An electric actuator raises a mower's deck by pushing a lever, one on each side, 1,200 a year in all. Along one straight line from the pivot, the lever meets a 30 mm boss at 0, the actuator's M8 shoulder screw at 58 mm and a 20 mm cross tube at 112 mm; boss and tube are welded to it. At 85 mm another part's shoulder screw, with a 16 mm head, sits just behind the lever and has to be fitted and tightened through it. The actuator pushes with up to 1,500 N, about square to the lever at mid travel, while it swings 34.5° each way. A second plate on the tube supports the screw's far end. Wet grass and dust get everywhere.

Strength is easy here. If the boss takes the whole moment, 1,500 N acts about 43 mm from the boss's edge, on a section 44 × 8 mm, and gives 25 MPa.

The screws decide the rest. The actuator's screw needs a thread in the lever, and 8 mm of S235 gives M8 about 5 mm of grip behind the screw's relief. A thin nut locks it. At 85 mm I cut a 17 mm hole, so that the neighbour's 16 mm screw head passes through. Without it, that screw could only go in before the lever is welded on.

The outline is a straight taper, from a radius of 23 round the boss to 17 round the tube. This leaves about 10 mm of metal on each side of the access hole and 7 mm round the tube.

The plate is laser-cut flat, then drilled and tapped. Holes for boss and tube are 0.2 and 0.3 mm oversize, so both slip in for welding.

CAD program (CadQuery, mm):

```python
"""Lift lever."""

import math
import cadquery as cq

CRANK_T = 8
LEAN = 8
PUSH_R = 58
TIE_R = 85
TUBE_R = 112
LEVER_W = 34
KEY_HOLE = 17
TUBE_D = 20
CRANK_R = 23
BOSS_D = 30
SHOULDER_M = 8


def polar(r, angle, about=(0, 0)):
    return about[0] + r * math.cos(math.radians(angle)), about[1] + r * math.sin(math.radians(angle))


def upright(r):
    """A place on the lever's centre line, so far from the pivot at the origin. The line leans 8° from +y towards +x."""
    return polar(r, 90 - LEAN)


# The straight sides touch both end arcs at these angles.
spread = math.degrees(math.acos((CRANK_R - LEVER_W / 2) / TUBE_R))
right, left = 90 - LEAN - spread, 90 - LEAN + spread
top = upright(TUBE_R)

lever = (
    cq.Workplane("XY")
    .moveTo(*polar(CRANK_R, right))
    .lineTo(*polar(LEVER_W / 2, right, top))
    .threePointArc(polar(LEVER_W / 2, 90 - LEAN, top), polar(LEVER_W / 2, left, top))
    .lineTo(*polar(CRANK_R, left))
    .threePointArc(polar(CRANK_R, 270 - LEAN), polar(CRANK_R, right))
    .close()
)
for r, d in ((0, BOSS_D + 0.2), (PUSH_R, SHOULDER_M), (TIE_R, KEY_HOLE), (TUBE_R, TUBE_D + 0.3)):
    lever = lever.moveTo(*upright(r)).circle(d / 2)

result = lever.extrude(CRANK_T)
```
